A 2.5 mm thick plastic wall stands between two flat metal plates and encloses a drone's electronics. Each edge of the wall must be sealed against spray and hose water, across a gap of 1.35 mm that the plates' spacers fix. From the centre, the wall's outer line runs through x/y = 30.5/95, 30.5/133, 98.6/133, 120.4/84 and 110/72 mm, mirrored in both axes, with corner radii of 3, 6, 6, 6 and 3 mm. This is the line at the lower edge; the wall's mould draft sets both its faces 0.5 mm further in at the upper edge. The seal has to stay on its plate while the frame is closed by hand. With two edges per machine, 4,000 are needed a year.

The frame is closed by hand, so the seal must yield to light pressure. Closed-cell foam does that and soaks up no water. A 2 mm sheet in the 1.35 mm gap is squeezed by a third.

The ring follows the wall's lower edge, 1 mm outside its outer face and 1.8 mm inside its inner face. At the upper edge, which lies 0.5 mm further in, 1.5 mm and 1.3 mm are left. At 5.3 mm wide it still covers the whole 2.5 mm edge when it is stuck down a little off its line.

A steel-rule die cuts it from sheet with a sticky back in one stroke. The outline is symmetrical about both axes, so one die serves the upper and the lower edge, and the ring can't be laid the wrong way round.

The part in FreeCAD (millimetres):

```python
"""Wall gasket."""

import math
import FreeCAD as App
import Part
from FreeCAD import Vector

FOAM_SEAL_FREE = 2
WALL_QUARTER = [(30.5, 95, 3), (30.5, 133, 6), (98.6, 133, 6), (120.4, 84, 6), (110, 72, 3)]  # the wall round the electronics
WALL_T = 2.5


def mirrored(half):
    """An outline from its right half."""
    return [*half, *[(-p[0], *p[1:]) for p in reversed(half)]]


def quartered(quarter):
    """An outline from the quarter that runs from the +y axis to the +x axis."""
    return mirrored([*quarter, *[(p[0], -p[1], *p[2:]) for p in reversed(quarter)]])


def shrunk(points, by):
    """A clockwise outline of (x, y, radius), moved inward."""
    moved = []
    for before, (x, y, radius), after in zip([points[-1], *points], points, [*points[1:], points[0]]):
        a = Vector(y - before[1], before[0] - x, 0).normalize()
        b = Vector(after[1] - y, x - after[0], 0).normalize()
        corner = Vector(x, y, 0) + (a + b) * (by / (1 + a.dot(b)))
        moved.append((corner.x, corner.y, radius + math.copysign(1, a.cross(b).z) * by))
    return moved


def outline(points):
    """A polygon with round corners; a point's third number is its own radius."""
    corners = [Vector(x, y, 0) for x, y, _ in points]
    arcs = []
    for i, corner in enumerate(corners):
        r = points[i][2]
        u = (corners[i - 1] - corner).normalize()
        v = (corners[(i + 1) % len(corners)] - corner).normalize()
        half = u.getAngle(v) / 2
        reach = r / math.tan(half)
        middle = corner + (u + v).normalize() * (r / math.sin(half) - r)
        arcs.append((corner + u * reach, middle, corner + v * reach))
    edges = []
    for arc, following in zip(arcs, [*arcs[1:], arcs[0]]):
        edges.append(Part.Arc(*arc).toShape())
        edges.append(Part.LineSegment(arc[2], following[0]).toShape())
    return Part.Face(Part.Wire(edges))


WALL_LINE = quartered(WALL_QUARTER)
WALL_GASKET = shrunk(WALL_LINE, -1), shrunk(WALL_LINE, WALL_T + 1.8)


def make_gasket(outer, inner):
    """Closed-cell foam with a sticky back."""
    height = Vector(0, 0, FOAM_SEAL_FREE)
    return outline(outer).extrude(height).cut(outline(inner).extrude(height))


result = make_gasket(*WALL_GASKET)
Part.show(result)
```
